Please design an outboard engine's lift-off cover. Measure x aft from the steering axis, z up from the engine tray's underside.

- **Rim:** sits on a rubber strip at z 88, a square-shouldered oval from x -199 to 256, 134 mm each side.
- **Inside:** the starter, 152 mm across on the axis, reaches z 246; the carburettor x 200 at z 212; the rocker cover x 222 at z 160; the fuel tank, x -159 to -88, from 70 mm to port to 34 mm to starboard, z 263. The starter's rope tube ends at x -163, behind the handle.
- **Fuel cap:** 46 mm wide, at x -121, z 273, leaning 24 degrees forward. It stays outside. A 76 mm rubber collar round it presses under the roof.
- **Starter handle:** an upright bar, 56 × 20 mm, at the bow, z 206, 48 mm to starboard. It must pass an opening lined with 2.6 mm rubber.
- **Fixing:** a 5 mm bow pin, z 110; a rubber stern latch whose hook, unstretched, bears at z 120.

Sun, rain, salt spray, and petrol spilt in filling. 5,000 a year.

The cover must come off with nothing untied, and stand years of sun. I injection mould it in silver ASA, which keeps its colour outdoors without paint. Bare ASA doesn't stand petrol, though: its aromatics can craze the roof round the filler. So the moulded cover gets a light-stable (aliphatic) two-pack polyurethane clear coat, about 0.04 mm thick, over the outside, the edges of the roof opening and the bow window, and the underside where the collar presses. It narrows the openings by only 0.08 mm, so the program draws the cover without it.

The wall is about 3 mm. The sides lean in by about 6 degrees, and bow and stern by more, so the mould opens easily. Only the bow window, the underside of the stern ledge and the pin's hole lie across its way: the first two need a slide each, and the hole is drilled after moulding, before the clear coat, so that its edge is covered too. The crown reaches about z 291 and clears the starter. A hollow runs round the sides and stern above a crease at z 192.

The roof opening is about 58 × 63 mm: wide enough to lift over the cap, small enough for the collar to seal round it. The bow window, 64 mm high and 28 mm wide, leaves about 59 × 23 mm inside its lining.

At the stern a ledge with a 3 mm lip takes the latch. The lip's top is at z 122.5, so the hook stretches about 2 mm and pulls the rim down. The bow has a 5.2 mm hole for the pin.

CAD program (FreeCAD, mm):

```python
"""Top cowl."""

import math
import FreeCAD as App
import Part
from FreeCAD import Vector

WALL = 3
TOP_RIM = 88
CREASE_Z = 192
CROWN_R = 340
COWL_ROOF = [(-200, 215), (-152, 259, 60), (-79, 293, 18), (-56, 280, 50), (92, 268, 500), (196, 243, 40), (250, 190)]
FILLER_AT = (-121, 273)
ROPE = (48, 206)
COWL_PIN_Z = 110
KEEPER_Z = 116
GATE_POCKET = 1
COWL_PIN_D = 5.2
ROPE_WINDOW = (28, 64, 12)
NOSE_X = -163

# which way a block leaves its plane
UP = App.Rotation()
DOWN = App.Rotation(Vector(1, 0, 0), 180)
AFT = App.Rotation(Vector(1, 1, 1), 120)  # width along Y, height along Z


def tan(degrees):
    return math.tan(math.radians(degrees))


def oval(count, front=2, rear=2):
    """Points round a unit oval: 2 is a circle, 4 nearly a square."""
    for k in range(count):
        angle = math.radians(90 + 360 * k / count)
        c, s = math.cos(angle), math.sin(angle)
        n = rear if c > 0 else front
        yield tuple(v / (abs(c) ** n + abs(s) ** n) ** (1 / n) for v in (c, s))


def section_at(z, front, rear, half, dent=lambda x: 0, count=48):
    """A level section of a flowing body; dent draws its sides in by so much at each x."""
    middle, length, points = (front + rear) / 2, (rear - front) / 2, []
    for u, v in oval(count, 4, 3):
        x = u * length + u * u * middle
        points.append(Vector(x, v * (half - dent(x)), z))
    spline = Part.BSplineCurve()
    spline.interpolate(Points=points, PeriodicFlag=True, Parameters=[float(k) for k in range(count + 1)])
    return Part.Wire([spline.toShape()])


def ease(v, start, end):
    t = min(max((v - start) / (end - start), 0), 1)
    return t * t * (3 - 2 * t)


def hood_section(z, inset=0):
    up = z - TOP_RIM
    half = 134 - 0.1 * up - max(up + inset / 2 - 95, 0) ** 2 / 330 - inset
    return section_at(z, -199 + 0.19 * up + inset, 256 - 0.15 * up - inset, half)


def scallop_section(z, inset=0):
    """The hollow that sweeps round the sides and rear above the crease, and runs out toward the bow."""
    up = z + inset / 2 - CREASE_Z

    def depth(x):
        return (33.5 - 32 * math.exp(-up / 34)) * ease(x, -195, -25)

    return section_at(z, -186 + 0.19 * up + inset, 203 + 37 * math.exp(-up / 22) - inset, 125.5 - up / 20 - inset, depth)


def crowned_roof(inset=0):
    """The roof's side view, with its corners rounded, spun about a low axis along the boat."""
    low = 275 - CROWN_R
    points = [(-250, low), (-250, COWL_ROOF[0][1]), *COWL_ROOF, (COWL_ROOF[-1][0] + 30, low)]
    spots = [Vector(p[0], 0, p[1]) for p in points]
    corners = []
    for i, (p, given) in enumerate(zip(spots, points)):
        a = (p - spots[i - 1]).normalize()
        b = (spots[(i + 1) % len(spots)] - p).normalize()
        turn = math.atan2(b.cross(a).y, a.dot(b))
        corner = p + Vector(0, 1, 0).cross(a + b) * (inset / (1 + a.dot(b)))
        if len(given) == 3:
            reach = (given[2] + math.copysign(inset, turn)) * abs(math.tan(turn / 2))
            start, end = corner - a * reach, corner + b * reach
            c = math.cos(turn / 2)
            middle = ((start + end) * 0.5 + corner * c) * (1 / (1 + c))
            corners.append((start, middle, end))
        else:
            corners.append((corner,))

    edges = []
    for i, corner in enumerate(corners):
        edges.append(Part.LineSegment(corners[i - 1][-1], corner[0]).toShape())
        if len(corner) == 3:
            edges.append(Part.Arc(*corner).toShape())
    profile = Part.Face(Part.Wire(edges))

    # half a turn puts the seam underneath, clear of the cowl
    base, axis = Vector(0, 0, low), Vector(1, 0, 0)
    return profile.revolve(base, axis, 360).rotated(base, axis, 180)


def hood(inset=0):
    sections = [hood_section(z, inset) for z in range(TOP_RIM - 12 * bool(inset), 305, 12)]
    walls = Part.makeLoft(sections, True)
    body = walls.common(crowned_roof(inset)).Solids[0]

    # round the edge between the walls and the roof
    side = max(body.Faces, key=lambda f: f.Area)
    brow = [e for e in side.Edges if e.BoundBox.ZMin > 150]
    body = body.makeFillet(18 - inset, brow)

    heights = range(CREASE_Z - 8, 310, 10)
    scallop = Part.makeLoft([scallop_section(z, inset) for z in heights], True)
    surround = Part.makeBox(550, 300, 112, Vector(-250, -150, heights[0] + 1))
    return body.cut(surround.cut(scallop))


def rectangle(width, height, z):
    x, y = width / 2, height / 2
    return Part.makePolygon([Vector(-x, -y, z), Vector(x, -y, z), Vector(x, y, z), Vector(-x, y, z), Vector(-x, -y, z)])


def drafted_block(direction, origin, width, height, depth, draft):
    """A block that narrows by its draft as it leaves the plane."""
    narrowing = 2 * depth * tan(draft)
    block = Part.makeLoft(
        [rectangle(width, height, 0), rectangle(width - narrowing, height - narrowing, depth)], True, True
    )
    block.Placement = App.Placement(origin, direction)
    return block


def rounded_block(direction, origin, width, height, r, depth, draft):
    """A drafted block with rounded corners, whose radius shrinks with the draft."""
    x, y = width / 2 - r, height / 2 - r
    rib = Part.Face(Part.makePolygon([
        Vector(0, 0, 0), Vector(r, 0, 0), Vector(r - depth * tan(draft), 0, depth), Vector(0, 0, depth), Vector(0, 0, 0),
    ]))
    pieces = []
    for angle, cx, cy, run in [(0, x, y, 2 * y), (90, -x, y, 2 * x), (180, -x, -y, 2 * y), (270, x, -y, 2 * x)]:
        corner = rib.revolve(Vector(0, 0, 0), Vector(0, 0, 1), 90)
        side = rib.extrude(Vector(0, -run, 0))
        for piece in (corner, side):
            piece.Placement = App.Placement(Vector(cx, cy, 0), App.Rotation(Vector(0, 0, 1), angle))
            pieces.append(piece)
    core = Part.makeBox(2 * x, 2 * y, depth, Vector(-x, -y, 0))
    block = core.multiFuse(pieces).removeSplitter()
    block.Placement = App.Placement(origin, direction)
    return block


def filler_hole():
    """Wide enough to pass over the fuel cap."""
    return rounded_block(DOWN, Vector(FILLER_AT[0] + 1, 0, 300), 59, 64, 29, 50, 1)


def rope_window():
    width, height, r = ROPE_WINDOW
    origin = Vector(NOSE_X - 25, ROPE[0] + 0.1, ROPE[1] - 0.3)
    return rounded_block(AFT, origin, width + 0.2, height + 0.2, r + 0.1, 28, 0.5)


def keeper():
    outline = [
        (248, 100), (262, 100), (262, KEEPER_Z + 6.5),
        (258.3, KEEPER_Z + 6.5), (257.8, KEEPER_Z + 3.5), (248, KEEPER_Z + 3.5), (248, 100),
    ]
    hook = Part.Face(Part.makePolygon([Vector(x, -200, z) for x, z in outline])).extrude(Vector(0, 400, 0))
    return drafted_block(AFT, Vector(248, 0, KEEPER_Z + 4), 22, 8, 13, 2).common(hook)


def hood_moulding():
    # keeps the gate's stub off the seal
    gate_pocket = drafted_block(UP, Vector(0, 130.6, TOP_RIM), 18, 5.2, GATE_POCKET, 5)
    return hood().fuse(keeper()).cut(hood(WALL)).cut(gate_pocket)


pin_axis = Vector(1, 0, -0.19).normalize()
cowl_pin = Part.makeCylinder(COWL_PIN_D / 2, 6, Vector(-194.8, 0, COWL_PIN_Z) - pin_axis, pin_axis)

# drawn without its clear coat, 0.04 thick, which keeps petrol off the ASA
result = hood_moulding().cut(filler_hole()).cut(rope_window()).cut(cowl_pin)
Part.show(result)
```
